The underside of a mains bag sealer has to be closed, aired and earthed. Datum: middle of the body's underside; x along its length, mm.

- Body: a rebate 302.6 × 77.6, 1 deep, with 4.3 corner radii. The cover must not stand out of it.
- Four rubber feet with 2.9 screws at (±146, ±33) hold the cover on; it lies 6 above the bench.
- Earth: an M3 stud, clinched in at (−80, −12), is the common point for the earth leads.
- The transformer's winding, 88 long and centred at x 6.5, hangs 17 above the cover and warms up in use. Air must reach it, but not fingers.
- Dry indoor use, out of sight.
- 60,000 a year.

A clinched stud that joins the earth leads calls for metal. Galvanised steel DX51D, 1 mm thick, fills the rebate's depth exactly and needs no paint out of sight. The cover is flat, so a compound die blanks the outline and all holes in one stroke.

It measures 302 × 77 mm with 4 mm corners, which leaves 0.3 mm of play all round. The four foot holes are 3.4 mm for the 2.9 mm screws. The stud's hole is 3 mm, with no play.

Under the winding lie eight slots, 36 × 3 mm, at 12 mm pitch. They span 87 mm, nearly the winding's whole length, and open about 850 mm² to the air. At 3 mm wide they keep fingers out, and the 9 mm webs between them keep the sheet stiff and are easy to punch.

CAD program (FreeCAD, mm):

```python
"""Bottom cover."""

import FreeCAD as App
import Part
from FreeCAD import Vector

SCREW_HOLE = 3.4
FOOT_X = 146
FOOT_Y = 33
FEET = [(i * FOOT_X, j * FOOT_Y) for i in (-1, 1) for j in (-1, 1)]
BOTTOM_L, BOTTOM_W, BOTTOM_T, BOTTOM_R = 302, 77, 1, 4
VENT_L, VENT_W, VENT_PITCH, VENTS, STUD_XY = 36, 3, 12, 8, (-80, -12)
JAW_X = 6.5
STUD_D = 3


def vent(x):
    r = VENT_W / 2
    y = VENT_L / 2 - r
    wire = Part.Wire([
        Part.LineSegment(Vector(x + r, -y, 0), Vector(x + r, y, 0)).toShape(),
        Part.Arc(Vector(x + r, y, 0), Vector(x, y + r, 0), Vector(x - r, y, 0)).toShape(),
        Part.LineSegment(Vector(x - r, y, 0), Vector(x - r, -y, 0)).toShape(),
        Part.Arc(Vector(x - r, -y, 0), Vector(x, -y - r, 0), Vector(x + r, -y, 0)).toShape(),
    ])
    return Part.Face(wire).extrude(Vector(0, 0, BOTTOM_T))


cover = Part.makeBox(
    BOTTOM_L, BOTTOM_W, BOTTOM_T, Vector(-BOTTOM_L / 2, -BOTTOM_W / 2, 0)
)
corners = [
    e for e in cover.Edges
    if abs(e.Vertexes[0].Z - e.Vertexes[1].Z) > BOTTOM_T / 2
]
cover = cover.makeFillet(BOTTOM_R, corners)

holes = [Part.makeCylinder(SCREW_HOLE / 2, BOTTOM_T, Vector(x, y, 0)) for x, y in FEET]
stud = Part.makeCylinder(STUD_D / 2, BOTTOM_T, Vector(*STUD_XY, 0))
vents = [vent(JAW_X + (i - (VENTS - 1) / 2) * VENT_PITCH) for i in range(VENTS)]

result = cover.cut(holes + [stud] + vents)
Part.show(result)
```
